- Job: close the gear room of a miniature servo, guide its output and hold the servo in a model's frame.
- Datum: X from mid-length, Z from the servo's base; axes at Y 0.
- Frame: top face at Z 12.4, two M1.6 screws 20.6 apart.
- Middle case: 17.4 x 7.1 at its largest, seam at Z 12.4, with a 15.78 x 5.48 spigot rising 0.7. The spigot's corners are cut back, to a radius of 1.24 round the case screws and 0.81 at the other two. At X 4.9 it swells to 5.88 across, and a stop ring 5.8 across stands on it there, up to Z 15.55.
- Output gear at X 4.9: 5.66 across up to Z 17.0, then a 3.96 hub to Z 18.6 and a 3.3 spline going out through the top. Side load 9 N at the hub; pulls on the horn also land here.
- Gear pins, 0.58: X 1.09 to Z 18.0, X -2.52 to Z 16.9. Their tops need support. The wheels on them are 5.61 across; the gears end at Z 17.0 and 15.5.
- Case screws, 0.8, arrive from below at (7.6, 2.45) and (-7.6, -2.45), tips at Z 15.0.
- The horn sweeps above Z 19.3.
- 100,000 a year, dry use.

The output and both pins need true centres in one piece, so this is a PA6-GF30 moulding whose core forms the bearing and the pins' slots together.

- The hub runs in a 4.0 bore with 1.25 mm of contact: 9 N / (3.96 x 1.25) = 1.8 MPa, low enough for a plain bearing. A shoulder above it takes a pull, after 0.1 of float.
- The tower round the bearing is 7.6 across and cut flush with the 7.1 sides.
- Side walls thin to about 0.6 where the gears pass.
- Pin tops enter blind slots, 0.62 along the case by 0.59 across. The close flanks take the teeth's driving force; the length allows ±0.02 between the mouldings. A 0.3 lead-in helps the pins find them.
- Ears 0.9 thick sit on the seam, with 1.8 holes for the M1.6 screws.
- The case screws reach 2.6 mm into pilot holes of 0.68.

CAD program (FreeCAD, mm):

```python
"""Top case."""

import FreeCAD as App
import Part
from FreeCAD import Vector
from math import atan2, cos, pi, radians, sin, sqrt, tan

LENGTH, WIDTH = 17.4, 7.1
UPPER_SEAM = 12.4
COVER = 16.6
TOWER_TOP = 19.1
SPLINE_TIP = 21.7
DRAFT = 0.5
BEVEL, COVER_ROUND, EDGE_ROUND, EAR_BLEND = 0.6, 1.0, 0.15, 0.2
TOWER_D, BOSS_D, PIP_D, PIP_H = 7.6, 4.1, 1.8, 1.0
RECESS_X, RECESS_D, RECESS_DEPTH, RECESS_PIP_D = 0.7, 2.2, 0.2, 0.9
EAR_SPAN, EAR_SHOULDERS, EAR_T, EAR_ROUND = 23.8, 20.6, 0.9, 1.0
EAR_PITCH, EAR_HOLE = 20.6, 1.8  # clearance for M1.6
PANEL_FROM, PANEL_W, PANEL_DEPTH, PANEL_MARGIN = -7.5, 5.8, 0.1, 0.35
WHEEL = (0.15, 36, -0.3)
PINION = (0.15, 12, 0.3)
LAST_PINION = (0.2, 11, 0.35)
OUTPUT_GEAR = (0.2, 27, -0.35)
CENTRE_ALLOWANCE = 0.01


def centres(a, b):
    return a[0] * (a[1] + b[1]) / 2 + CENTRE_ALLOWANCE


OUTPUT_X = 4.9
PIN_A_X = OUTPUT_X - centres(LAST_PINION, OUTPUT_GEAR)
PIN_B_X = PIN_A_X - centres(PINION, WHEEL)
LEVEL = 0.75  # from one mesh to the next
END_PLAY = 0.15  # of the compound gears and their pins
THRUST_H = 0.1
GEAR_FLOOR = UPPER_SEAM + THRUST_H
LAST_PINION_L = 2.25
PIN_L = 7
PIN_A_Z, PIN_B_Z = 11.0, 9.9
OUTPUT_Z = 15.7
HUB_TOP = 2.9
JOURNAL_D = 4.0
OUTPUT_FLOAT = 0.1
SCREW_D = 0.8
WALL = 0.8
FIT = 0.05
ROOT_ROUND = 0.2
LEAD_IN, SMALL_LEAD_IN = 0.3, 0.15
SCREW_X, SCREW_Y = 7.6, 2.45
SCREW_CLEAR, PILOT_D, PILOT_DEPTH = 0.86, 0.68, 3.15
WHEEL_ROOM_D = 5.85
OUTPUT_ROOM_D = 5.9
LAST_PINION_ROOM_D = 3.0
PIN_BOSS_D = 1.8
PIN_SLOT_L, PIN_SLOT_W = 0.62, 0.59  # the top case holds the pins in short slots: the flanks take the teeth's driving force, the ends their radial push
ROOF, JOURNAL_TOP = GEAR_FLOOR + 3 * LEVEL + LAST_PINION_L + END_PLAY, OUTPUT_Z + HUB_TOP + OUTPUT_FLOAT
SPLINE_HOLE_D = 3.5
CORNERS = [(i, j) for i in (-1, 1) for j in (-1, 1)]
SCREWS = [(i * SCREW_X, i * SCREW_Y) for i in (-1, 1)]  # their heads stand on the base, at opposite corners


def edges_at(shape, z):
    """The edges whose centre lies at height z."""
    return [e for e in shape.Edges if abs(e.CenterOfMass.z - z) < 1e-4]


def drafted_box(length, width, z0, z1, turn=0):
    """A block with its size at z0 that narrows towards z1."""
    x, y, h = length / 2, width / 2, z1 - z0
    inset = h * tan(radians(DRAFT))
    block = Part.makeWedge(-x, 0, -y, inset - y, inset - x, x, h, y, y - inset, x - inset)
    block.rotate(Vector(0, 0, 0), Vector(1, 0, 0), 90)
    block.rotate(Vector(0, 0, 0), Vector(0, 0, 1), turn)
    block.translate(Vector(0, 0, z0))
    return block


def drafted_round(d, z0, z1, x=0.0, y=0.0, draft=DRAFT):
    """A round with its size at z0 that narrows towards z1."""
    return Part.makeCone(d / 2, d / 2 - (z1 - z0) * tan(radians(draft)), z1 - z0, Vector(x, y, z0))


def corner_bevels(z0, z1):
    """The diamond that bevels the four upright edges of the case."""
    side = (LENGTH / 2 + WIDTH / 2 - BEVEL) * 2 ** 0.5
    return drafted_box(side, side, z0, z1, turn=45)


def case_room(wall, z0, z1, rounds, far_round):
    """The room inside the case walls, between the corner posts, eased at each (x, diameter) round a motor or gear."""
    room = drafted_box(LENGTH - 2 * wall, WIDTH - 2 * wall, z0, z1)
    room = room.makeFillet(far_round, edges_at(room, z1))
    for i, j in CORNERS:
        at = (i * SCREW_X, j * SCREW_Y)
        post = wall + SCREW_CLEAR / 2 if at in SCREWS else WALL
        room = room.cut(drafted_round(2 * post, z0, z1, *at, -DRAFT))
    for x, d in rounds:
        room = room.fuse(drafted_round(d, z0, z1, x)).removeSplitter()
    return room


def ear_outline(z, inset):
    """The rounded outline of both ears at height z, moved inwards by inset."""
    rise = (EAR_SPAN - EAR_SHOULDERS) / 2
    end_r = ((WIDTH / 2) ** 2 + rise ** 2) / (2 * rise)
    end_x = EAR_SPAN / 2 - end_r
    corner_y = WIDTH / 2 - EAR_ROUND
    corner_x = end_x + sqrt((end_r - EAR_ROUND) ** 2 - corner_y ** 2)
    angle = atan2(corner_y, corner_x - end_x)
    middle = (angle + pi / 2) / 2
    r = EAR_ROUND - inset
    side_y = WIDTH / 2 - inset
    mid_x, mid_y = corner_x + r * cos(middle), corner_y + r * sin(middle)
    tip_x, tip_y = corner_x + r * cos(angle), corner_y + r * sin(angle)
    edges = []
    for end in (1, -1):
        points = [
            Vector(end * x, end * y, z)
            for x, y in (
                (corner_x, -side_y),
                (mid_x, -mid_y),
                (tip_x, -tip_y),
                (EAR_SPAN / 2 - inset, 0),
                (tip_x, tip_y),
                (mid_x, mid_y),
                (corner_x, side_y),
                (-corner_x, side_y),
            )
        ]
        edges.append(Part.Arc(*points[0:3]).toShape())
        edges.append(Part.Arc(*points[2:5]).toShape())
        edges.append(Part.Arc(*points[4:7]).toShape())
        edges.append(Part.LineSegment(*points[6:8]).toShape())
    return Part.Wire(edges)


def pin_slot(x, z0, z1):
    """An upright slot with round ends."""
    c, r = (PIN_SLOT_L - PIN_SLOT_W) / 2, PIN_SLOT_W / 2
    outline = Part.Wire([
        Part.LineSegment(Vector(x - c, -r, z0), Vector(x + c, -r, z0)).toShape(),
        Part.Arc(Vector(x + c, -r, z0), Vector(x + c + r, 0, z0), Vector(x + c, r, z0)).toShape(),
        Part.LineSegment(Vector(x + c, r, z0), Vector(x - c, r, z0)).toShape(),
        Part.Arc(Vector(x - c, r, z0), Vector(x - c - r, 0, z0), Vector(x - c, -r, z0)).toShape(),
    ])
    return Part.Face(outline).extrude(Vector(0, 0, z1 - z0))


cover_inside, third_gear_top, ear_top = COVER - PANEL_DEPTH - WALL, GEAR_FLOOR + 4 * LEVEL + END_PLAY, UPPER_SEAM + EAR_T

# tower and boss with the blend at their foot, cut flush by the sides
tower = drafted_round(TOWER_D, COVER, TOWER_TOP, OUTPUT_X)
tower = tower.fuse(drafted_round(BOSS_D, COVER, TOWER_TOP, PIN_A_X)).removeSplitter()
tower = tower.makeFillet(EDGE_ROUND, edges_at(tower, TOWER_TOP))
tower = tower.fuse(Part.makeBox(2 * LENGTH, 2 * WIDTH, COVER, Vector(-LENGTH, -WIDTH, 0))).removeSplitter()
tower = tower.makeFillet(EDGE_ROUND, [e for e in edges_at(tower, COVER) if isinstance(e.Curve, Part.Circle)])
tower = tower.common(drafted_box(LENGTH, WIDTH, UPPER_SEAM, SPLINE_TIP))
feet = [
    Part.makeCylinder(d / 2 + 2 * EDGE_ROUND, SPLINE_TIP, Vector(x, 0, COVER - WALL))
    for x, d in ((OUTPUT_X, TOWER_D), (PIN_A_X, BOSS_D))
]
tower = tower.common(feet[0].fuse(feet[1]).removeSplitter()).removeSplitter()

# both ears, flush with the broad sides
ears = Part.makeLoft(
    [ear_outline(UPPER_SEAM, 0), ear_outline(ear_top, EAR_T * tan(radians(DRAFT)))], True, True
)
ears = ears.makeFillet(EDGE_ROUND, edges_at(ears, ear_top))

# the side walls are thinned where the wheels pass
gear_room = case_room(WALL, UPPER_SEAM, cover_inside, [(PIN_B_X, WHEEL_ROOM_D), (PIN_A_X, WHEEL_ROOM_D)], ROOT_ROUND)
gear_room = gear_room.fuse(drafted_round(OUTPUT_ROOM_D, UPPER_SEAM, ROOF, OUTPUT_X)).removeSplitter()
gear_room = gear_room.fuse(drafted_round(LAST_PINION_ROOM_D, cover_inside, ROOF, PIN_A_X)).removeSplitter()
gear_room = gear_room.cut(Part.makeCylinder(PIN_BOSS_D / 2, WALL, Vector(PIN_B_X, 0, third_gear_top)))

case = drafted_box(LENGTH, WIDTH, UPPER_SEAM, COVER)
case = case.makeFillet(COVER_ROUND, [e for e in edges_at(case, COVER) if e.CenterOfMass.x < -LENGTH / 4])
case = case.makeFillet(EDGE_ROUND, [e for e in edges_at(case, COVER) if abs(e.CenterOfMass.y) > WIDTH / 4])
case = case.common(corner_bevels(UPPER_SEAM, SPLINE_TIP))
case = case.fuse(tower).removeSplitter()
case = case.fuse(ears).removeSplitter()
roots = [
    e for e in case.Edges
    if abs(e.CenterOfMass.z - ear_top) < FIT
    and abs(e.CenterOfMass.y) < FIT
    and abs(e.CenterOfMass.x) < LENGTH / 2
    and e.Length > WIDTH / 2
]
case = case.makeFillet(EAR_BLEND, roots)
for x in (-EAR_PITCH / 2, EAR_PITCH / 2):
    case = case.cut(Part.makeCylinder(EAR_HOLE / 2, EAR_T, Vector(x, 0, UPPER_SEAM)))

# the shallow panel in the cover, the pip over pin B, and the round recess in the boss over pin A
panel = Part.makeBox(OUTPUT_X - PANEL_FROM, PANEL_W, PANEL_DEPTH, Vector(PANEL_FROM, -PANEL_W / 2, COVER - PANEL_DEPTH))
panel = panel.makeFillet(PANEL_MARGIN, edges_at(panel, COVER - PANEL_DEPTH / 2))
for x, d in ((OUTPUT_X, TOWER_D), (PIN_A_X, BOSS_D), (PIN_B_X, PIP_D)):
    panel = panel.cut(Part.makeCylinder(d / 2 + PANEL_MARGIN, 3 * PANEL_DEPTH, Vector(x, 0, COVER - 2 * PANEL_DEPTH)))
case = case.cut(panel)
pip = drafted_round(PIP_D, COVER, COVER + PIP_H, PIN_B_X)
pip = pip.makeFillet(EDGE_ROUND, edges_at(pip, COVER + PIP_H))
case = case.fuse(pip).removeSplitter()
recess_at = Vector(RECESS_X, 0, TOWER_TOP - RECESS_DEPTH)
recess = Part.makeCylinder(RECESS_D / 2, RECESS_DEPTH, recess_at)
case = case.cut(recess.cut(Part.makeCylinder(RECESS_PIP_D / 2, RECESS_DEPTH, recess_at)))
case = case.cut(gear_room).removeSplitter()

# upper bearing of the output; its shoulder takes a pull on the horn
bearing_at = Vector(OUTPUT_X, 0, ROOF)
case = case.cut(Part.makeCylinder(JOURNAL_D / 2, JOURNAL_TOP - ROOF, bearing_at))
case = case.cut(Part.makeCone(JOURNAL_D / 2 + SMALL_LEAD_IN, JOURNAL_D / 2, SMALL_LEAD_IN, bearing_at))
case = case.cut(Part.makeCylinder(SPLINE_HOLE_D / 2, TOWER_TOP - ROOF, bearing_at))

# blind slots for the pins and holes for the screws, each with a lead-in
for x, mouth, foot in ((PIN_A_X, ROOF, PIN_A_Z), (PIN_B_X, third_gear_top, PIN_B_Z)):
    case = case.cut(pin_slot(x, mouth, foot + PIN_L + END_PLAY))
    rim = [
        e for e in edges_at(case, mouth)
        if e.Length < 2 * PIN_SLOT_L
        and abs(e.CenterOfMass.x - x) < PIN_SLOT_L
        and abs(e.CenterOfMass.y) < PIN_SLOT_W
    ]
    case = case.makeChamfer(LEAD_IN, rim)
for x, y in SCREWS:
    case = case.cut(Part.makeCylinder(PILOT_D / 2, PILOT_DEPTH, Vector(x, y, UPPER_SEAM)))
    case = case.cut(Part.makeCone(SCREW_D / 2, PILOT_D / 2, SMALL_LEAD_IN, Vector(x, y, UPPER_SEAM)))

result = case
Part.show(result)
```
